In our water chiller, hot R134a has to get from a tee at the back of the cabinet to the condenser at the front. Please design that tube. The datum is the cabinet's front left corner on the floor, with x right, y back and z up, in mm.

It starts in the tee's socket, which faces right: mouth at (253, 510, 180), bore 8.04, 7 deep. It ends 7 deep in the condenser's top tube, which also faces right: mouth at (352, 105, 316.5), bore 8.19. Both ends stand still. Two nylon clips for 7.94 tube hang from the deck, centred at x = 382, z = 316.5, at y = 180 and y = 450.

The deck's underside is at z = 336 and its side flange at x = 395.6. A solenoid coil above the tee reaches x = 295 and comes down to z = 225. Compressor and fittings stay below z = 280.

Expect 25 bar as the design pressure and about 75 °C. Quantity: 400 a year.

Both sockets face right, so the tube leaves the tee to the right and has to come back into the condenser from the right. Between them it follows the clips. That gives four straight legs and three square bends: 136 mm out, 136.5 mm up, 405 mm forward and 37 mm in. The rise stands at x = 382, well outside the solenoid coil, and the long run passes above the compressor's fittings.

I bend it from soft copper tube, 7.94 by 0.75, which fits the tee and the clips and is torch brazed at both ends. The wall sees 2.5 × 6.44 / (2 × 0.75) = 11 MPa at 25 bar, little for soft copper.

The bend radius is 16 mm, two diameters. The last leg then keeps 21 mm of straight tube, of which 7 go into the condenser. The long run lies 15 mm under the deck and needs no loop, because neither end moves.

CAD program (CadQuery, mm):

```python
"""Feed line."""

from math import cos, radians
import cadquery as cq

FLOOR = 72
DECK = 336
CORE_X, CORE_L, CORE_Z = 215, 260, (FLOOR + DECK) / 2
FIN_Y = 92
TUBE_PITCH, TUBE_END, SOCKET = 30, 7, 7
TUBES = [((-1) ** i * TUBE_PITCH * cos(radians(30)) / 2, (7.5 - i) * TUBE_PITCH / 2) for i in range(16)]
TUBE_516 = (7.94, 0.75)
LINE_R = 16
LANE_X = 382
BAY_Y = 510
HOT_TEE = (240, BAY_Y, 180)
TEE_ARM = 13
CORE_IN = (FIN_Y + TUBES[0][0], CORE_Z + TUBES[0][1])
CORE_MOUTH, TEE_STOP = CORE_X + CORE_L / 2 + TUBE_END, TEE_ARM - SOCKET
FEED_LINE = [(HOT_TEE[0] + TEE_STOP, *HOT_TEE[1:]), (LANE_X, *HOT_TEE[1:]), (LANE_X, BAY_Y, CORE_IN[1]), (LANE_X, *CORE_IN), (CORE_MOUTH - SOCKET, *CORE_IN)]


def pipe(points, d, wall, radius=LINE_R):
    """Tube along points, with every square corner bent to radius."""
    pts = [cq.Vector(*p) for p in points]
    edges, start = [], pts[0]
    for before, corner, after in zip(pts, pts[1:], pts[2:]):
        along = (corner - before).normalized()
        bend_in = corner - along * radius
        bend_out = corner + (after - corner).normalized() * radius
        edges.append(cq.Edge.makeLine(start, bend_in))
        edges.append(cq.Edge.makeTangentArc(bend_in, along, bend_out))
        start = bend_out
    edges.append(cq.Edge.makeLine(start, pts[-1]))
    path = cq.Wire.assembleEdges(edges)

    return (
        cq.Workplane(cq.Plane(origin=pts[0], normal=pts[1] - pts[0]))
        .circle(d / 2)
        .circle(d / 2 - wall)
        .sweep(path)
    )


result = pipe(FEED_LINE, *TUBE_516)
```
